Ten thin wires run down the hollow shaft of a robot joint and twist as it turns by up to a full turn either way. Where they leave the shaft they must be held on its axis, so that the twist ends there. This bracket carries the rubber grommet that holds them.

- It stands on a flat web with an Ø11 wire hole at its centre, the datum.
- Two M3 threads lie on Ø38, opposite each other. M5 screws with Ø8.5 heads lie on Ø50, 22.5° either side of each thread.
- Grommet: fits a Ø10 hole in 1.5 mm sheet; its flanges are Ø12 and 1.5 mm thick.
- The next joint's motor casing stands 35 mm from the web. The wires turn aside before it. Its gear casing comes within 23 mm of the web, but only from 9.75 mm beside the shaft's axis on, square to the line through the two threads.
- The longer the twisting length, the better.
- 800 a year.

The load is only the wires' own pull and twist, so a folded strip is enough. The grommet's groove sets the sheet at 1.5 mm; 5052 takes the tight bends without cracking.

The strip is folded to a hat 24 mm high. That adds nearly its whole height to the twisting length and leaves about 9 mm between the grommet and the motor casing for the wires to turn aside.

The strip is 8 mm wide, so its feet pass between the M5 heads with 1.3 mm on either side. A Ø10 hole would cut such a strip in two, so the top widens to a Ø15 eye with 2.5 mm of metal round the grommet. The eye passes beside the gear casing with 2.25 mm to spare.

The legs stand 24 mm apart outside, clear of the wire hole and of the grommet's flanges. The feet reach 46 mm overall, with Ø3.4 holes on Ø38 far enough from the bends for the screw heads to lie flat.

CAD program (build123d, mm):

```python
"""High bridge. A hat of strip on the output flange: its grommet holds the harness on the axis, so that the twist ends here."""

from dataclasses import dataclass
from build123d import *

PITCH = {2.5: 0.45, 3: 0.5, 4: 0.7, 5: 0.8, 6: 1.0, 8: 1.0}  # M8 x 1 is a fine thread
CLEAR = {2.5: 2.9, 3: 3.4, 4: 4.5, 5: 5.5, 6: 6.6}
SHEET = 1.5
GROMMET_HOLE = 10
BRIDGE_CIRCLE, BRIDGE_LONG, BRIDGE_TOP, BRIDGE_WIDE, BRIDGE_EYE = 38, 46, 24, 8, 15
BRIDGE_HIGH = {"High": 24, "Low": 11}


@dataclass
class Holes:
    """Like holes. Each place's z points out of the work; with a thread, d is its major diameter."""
    places: list
    d: float
    depth: float
    thread: float = 0
    sink: float = 0
    reamed: bool = False


def round_about(circle, z, angles, down=False):
    return [Rot(0, 0, a) * Pos(circle / 2, 0, z) * Rot(180 * down, 0, 0) for a in angles]


def disc(d, z0, z1, mode=Mode.ADD):
    with Locations((0, 0, (z0 + z1) / 2)):
        Cylinder(d / 2, abs(z1 - z0), mode=mode)


def bore(d, z0, z1):
    disc(d, z0, z1, Mode.SUBTRACT)


def drill(groups):
    for h in groups:
        r, core, over = h.d / 2, (h.d - PITCH[h.d] if h.thread else h.d) / 2, 0.1
        mouth = [(h.sink / 2 + over, over), (r, r - h.sink / 2)] if h.sink else [(r, over)]
        thread = [(r, -h.thread), (core, -h.thread)] if h.thread else []
        with BuildPart() as tool:
            revolve(half_section((0, over), *mouth, *thread, (core, -h.depth), (0, -h.depth)), Axis.Z)
        with Locations(*h.places):
            add(tool.part, mode=Mode.SUBTRACT)


def half_section(*points):
    """A face to revolve about z, from (radius, z) corners."""
    with BuildSketch(Plane.XZ) as sketch:
        Polygon(*points, align=None)
    return sketch.sketch


high = BRIDGE_HIGH["High"]

t, leg = SHEET, BRIDGE_TOP / 2
with BuildPart() as bridge:
    with BuildSketch(Plane.XZ):
        with BuildLine():
            FilletPolyline((-BRIDGE_LONG / 2, t / 2), (t / 2 - leg, t / 2), (t / 2 - leg, high - t / 2), (leg - t / 2, high - t / 2),
                           (leg - t / 2, t / 2), (BRIDGE_LONG / 2, t / 2), radius=1.5 * t)
        trace(line_width=t)
    extrude(amount=BRIDGE_WIDE / 2, both=True)
    disc(BRIDGE_EYE, high - t, high)
    bore(GROMMET_HOLE, high - t, high)
    drill([Holes(round_about(BRIDGE_CIRCLE, t, (0, 180)), CLEAR[3], t)])

result = bridge.part
```
